Through this pane, staff see the lower ends of the fuse links behind a closed switchboard door, and it keeps the opening tight to a 1 mm wire. The opening is 511 mm long and 37 mm high in a 3 mm door face; behind the face a frame, 1.2 mm narrower on every side, forms a ledge and runs back to 12 mm from the front, widening by 0.1 mm a side on the way. The middle of the lower edge has a recess 12 mm long and 0.5 mm deep, the space behind is free to 30 mm from the front, and both door and pane vary in length as made; 3,000 a year.

The pane must go in from the front without tools and stay clear, so it is moulded in PC V0 with its own snap barbs. It is 2.5 mm thick, rests on the ledge and lies 0.5 mm below the door's face, out of the way of scratches.

Its length is 509.8 mm, which leaves 0.6 mm at each end. A shrinkage error of only 0.1 % is already 0.5 mm over this length. Across the height 0.15 mm a side is enough.

Four pairs of barbs, 140 mm apart, reach through the frame and hook behind it with 0.2 mm of play. Each is 12 mm wide and 1.5 mm thick, and bends 0.55 mm on the way in. Over 9.2 mm of length that strains it by 1.5 × 1.5 × 0.55 / 9.2² = 1.5 %, which PC stands. The gate sits on the lower edge, where the door's recess has room for its stub.

CAD program (build123d, mm):

```python
"""Window."""

from contextlib import contextmanager
from build123d import *

WALL = 3
WINDOW = (41, 552, 30.5, 67.5)
LEDGE_Y = 12
WINDOW_BARBS_X = (86.5, 226.5, 366.5, 506.5)
PLANES = {"X": Plane.YZ, "Y": Plane.XZ, "Z": Plane.XY}


@contextmanager
def pad(axis, start, end, lean=0, mode=Mode.ADD, within=None, root=0, nose=0):
    """Extrudes the sketch of its block along an axis; with lean (draft) it narrows from start to end.
    root is the radius in which it meets the piece, nose the radius round its end."""
    way = getattr(Axis, axis).direction
    with BuildSketch(Plane(way * start, PLANES[axis].x_dir, PLANES[axis].z_dir), mode=Mode.PRIVATE) as drawn:
        yield
    bodies = [Solid.extrude(face, way * (end - start)) for face in drawn.sketch.faces()]
    if lean:
        neutral = Plane(way * start, z_dir=way * (end - start))
        bodies = [b.draft([f for f in b.faces() if abs(f.normal_at().dot(way)) < 0.5], neutral, lean) for b in bodies]
    if nose:
        bodies = [b.fillet(nose, b.faces().sort_by(Axis((0, 0, 0), way * (end - start)))[-1].edges()) for b in bodies]
    add([b & within for b in bodies] if within else bodies, mode=mode)
    if root:
        round_root(root)


def round_root(radius):
    """Fillets the inside corners that the last feature made."""
    new, normals = set(edges(Select.LAST)), {}
    for face in faces():
        for edge in (e for e in face.edges() if e in new):
            normals.setdefault(edge, []).append(face.normal_at(edge @ 0.5))
    fillet([edge for edge, sides in normals.items() if sides[0].cross(sides[-1]).dot(edge % 0.5) < -0.5], radius)


def rect(u0, u1, v0, v1, r=0, grow=0, mode=Mode.ADD):
    size = abs(u1 - u0) + 2 * grow, abs(v1 - v0) + 2 * grow
    with Locations(((u0 + u1) / 2, (v0 + v1) / 2)):
        RectangleRounded(*size, r, mode=mode) if r else Rectangle(*size, mode=mode)


def outline(corners, r=0, mode=Mode.ADD):
    """A polygon; a corner's third number is its own radius."""
    face = Face(Wire.make_polygon([c[:2] for c in corners]))
    for u, v, radius in ((*c, r)[:3] for c in corners):
        if radius:
            face = face.fillet_2d(radius, [face.vertices().sort_by_distance((u, v, 0))[0]])
    add(face if face.normal_at().Z > 0 else -face, mode=mode)


catch = LEDGE_Y + 0.2
with BuildPart() as pane:
    with pad("Y", 0.5, WALL):
        rect(WINDOW[0] + 0.45, WINDOW[1] - 0.45, *WINDOW[2:], grow=-0.15)  # end play for the mouldings' shrinkage
    for x in WINDOW_BARBS_X:
        with pad("X", x - 6, x + 6):
            for z, s in ((WINDOW[2], -1), (WINDOW[3], 1)):
                barb = [(WALL, 3), (WALL, 1.5), (catch, 1.5), (catch, 0.65), (catch + 0.6, 0.65), (catch + 3, 1.7), (catch + 3, 2.7)]
                outline([(y, z - s * inset) for y, inset in barb])

result = pane.part
```
